Along each upper side edge of a chiller cabinet, a rail joins the front post to the rear one and carries the edges of two panels, the top and the side. That makes 80 rails a year, and one design should fit left and right.

The posts are 32 mm square steel tube with 1003 mm between their facing sides. The rail's top and outer faces must be flush with them.

Measured from mid-length, both panels have M5 screws at 0 and ±446 mm. The top panel's enter from above, 19 mm in from the outer face. The side panel's enter from outside, 19 mm below the top face. Both panels come off for service, with no access from within the rail.

People push on the cabinet's side when they roll it, so allow 500 N at mid-span. The surroundings are a clean room at 22 °C and 45 % humidity.

Two flat seats at right angles, flush with 32 mm posts, call for the same square tube. It is mild steel with a 3 mm wall, sawn to 1003 mm and welded between the posts.

The weakest section is at mid-length, where both faces are drilled. There 500 × 1003 / 4 = 125 N m acts on about 2.4 cm³, which gives 52 MPa.

Each of the two seats has three 7 mm holes for M5 blind rivet nuts, since nothing can be held inside the tube. Two nuts meet at every station. Their bodies are 11.9 mm long, and at 19 mm from the outer corner they pass each other with 3.6 mm in both directions. On the tube's centre lines only 0.6 mm would remain, which leaves little for the scatter of the holes.

The pattern is symmetrical about mid-length, so the rail turned end for end fits the other side. It is drilled in a jig and powder coated with the frame.

The model, in build123d:

```python
"""Top side rail, drawn as the left one: z runs along the tube's axis from the rear end, y points up and -x outward."""

from collections import namedtuple
from build123d import *

UP = Vector(0, 0, 1)
FRONT, REAR = Vector(1, 0, 0), Vector(-1, 0, 0)
RIGHT = Vector(0, 1, 0)
BOTH = (-1, 1)
LOW = (Align.CENTER, Align.CENTER, Align.MIN)
Thread = namedtuple("Thread", "d pitch")
M5 = Thread(5, 0.8)
M8 = Thread(8, 1.25)
RivetNut = namedtuple("RivetNut", "thread hole head length threaded")
RIVET_M5 = RivetNut(M5, 7, 13, 11.9, 5.5)
RIVET_M8 = RivetNut(M8, 11, 12, 16.4, 8)
LENGTH, WIDTH, HEIGHT = 1067, 762, 1676
TUBE, TUBE_R = 32, 4
TUBE_WALL, WELD_VENT = 3, 4
BASE_Z = 128
X_OUT, Y_OUT, HALF = LENGTH / 2, WIDTH / 2, TUBE / 2
Y_POST = Y_OUT - HALF
X_IN = X_OUT - TUBE
TOP_RAIL_Z = HEIGHT - HALF
SEAM_Z = 738
SHELF_Z = 1124
SCREW_INSET = 19
SCREW_X, SCREW_Y, SCREW_LOW, SCREW_HIGH = X_OUT - SCREW_INSET, Y_OUT - SCREW_INSET, BASE_Z + SCREW_INSET, HEIGHT - SCREW_INSET
CORNER_STEP = 68.5
SEAM_STEP = 8
ROW_X = (CORNER_STEP - SCREW_X, 0, SCREW_X - CORNER_STEP)
ROW_Y = (CORNER_STEP - SCREW_Y, 0, SCREW_Y - CORNER_STEP)
TANK_X = -60
TANK_Y = -200
TANK_L = 480
TANK_FOOT_W = 40
TANK_FEET_X = [TANK_X + s * (TANK_L - TANK_FOOT_W) / 2 for s in BOTH]
TANK_BOLT_SPAN = 2 * (Y_POST + TANK_Y)
CLIP_Z = (755, 950, 1145)


def spread(first, last, count):
    return [first + (last - first) * k / (count - 1) for k in range(count)]


def border(row, edge, low, high, count):
    """Screws round a panel: a row at low and at high, and count up each edge."""
    return [(u, v) for u in row for v in (low, high)] + [(s * edge, v) for s in BOTH for v in spread(low + CORNER_STEP, high - CORNER_STEP, count)]


SIDE_SCREWS = border(ROW_X, SCREW_X, SCREW_LOW, SCREW_HIGH, 4)
TOP_SCREWS = border(ROW_X, SCREW_X, -SCREW_Y, SCREW_Y, 3)
PORT_PANEL_SCREWS = border(ROW_Y, SCREW_Y, SEAM_Z + SEAM_STEP, SCREW_HIGH, 3)
REAR_PANEL_SCREWS = border(ROW_Y, SCREW_Y, SCREW_LOW, SEAM_Z - SEAM_STEP, 2)
CLIP_NUTS = [(Vector(-X_IN, Y_POST, z), FRONT) for z in CLIP_Z]
FRAME_NUTS = {  # point on the frame, and the way that face looks
    RIVET_M5: ([(Vector(x, s * Y_OUT, z), RIGHT * s) for s in BOTH for x, z in SIDE_SCREWS] + [(Vector(x, y, HEIGHT), UP) for x, y in TOP_SCREWS]
               + [(Vector(-X_OUT, y, z), REAR) for y, z in PORT_PANEL_SCREWS + REAR_PANEL_SCREWS] + CLIP_NUTS),
    RIVET_M8: [(Vector(x, TANK_Y + s * TANK_BOLT_SPAN / 2, SHELF_Z + HALF), UP) for x in TANK_FEET_X for s in BOTH],
}


def at(point, way=UP, across=None):
    """A place whose z runs along way and whose x runs along across; on a wall its y points up."""
    way = Vector(way).normalized()
    if across is None:
        across = FRONT if abs(way.Z) > 0.999 else UP.cross(way)
    return Location(Plane(Vector(point), x_dir=across, z_dir=way))


def start_of(start, way):
    return Vector(way) * start if isinstance(start, (int, float)) else Vector(start)


def boss(d, length, start=0, way=UP, mode=Mode.ADD):
    """A round of that length along way, from a point or from a distance along way."""
    with Locations(at(start_of(start, way), way)):
        Cylinder(d / 2, length, align=LOW, mode=mode)


def bore(d, length, start=0, way=UP):
    boss(d, length, start, way, Mode.SUBTRACT)


Member = namedtuple("Member", "start way length")


def side_rail(z):
    return Member((-X_IN, -Y_POST, z), FRONT, 2 * X_IN)


def seat_of(member):
    return at(member.start, member.way)


def frame_holes(member):
    """Diameter, mouth and way of the holes for the rivet nuts that lie on a member; one that has none gets a vent for welding."""
    plane = Plane(seat_of(member))
    nuts = [(nut.hole, plane.to_local_coords(point), plane.to_local_coords(point - way)) for nut, spots in FRAME_NUTS.items() for point, way in spots]
    mine = [(d, mouth, inner - mouth) for d, mouth, inner in nuts if max(abs(inner.X), abs(inner.Y)) < HALF and 0 < inner.Z < member.length]
    return mine or [(WELD_VENT, Vector(0, -HALF, member.length / 2), RIGHT)]


member = side_rail(TOP_RAIL_Z)

with BuildPart() as tube:
    with BuildSketch():
        RectangleRounded(TUBE, TUBE, TUBE_R)
        RectangleRounded(TUBE - 2 * TUBE_WALL, TUBE - 2 * TUBE_WALL, TUBE_R - TUBE_WALL, mode=Mode.SUBTRACT)
    extrude(amount=member.length)
    for d, mouth, way in frame_holes(member):
        bore(d, TUBE_WALL + 2, mouth, way)

result = tube.part
```
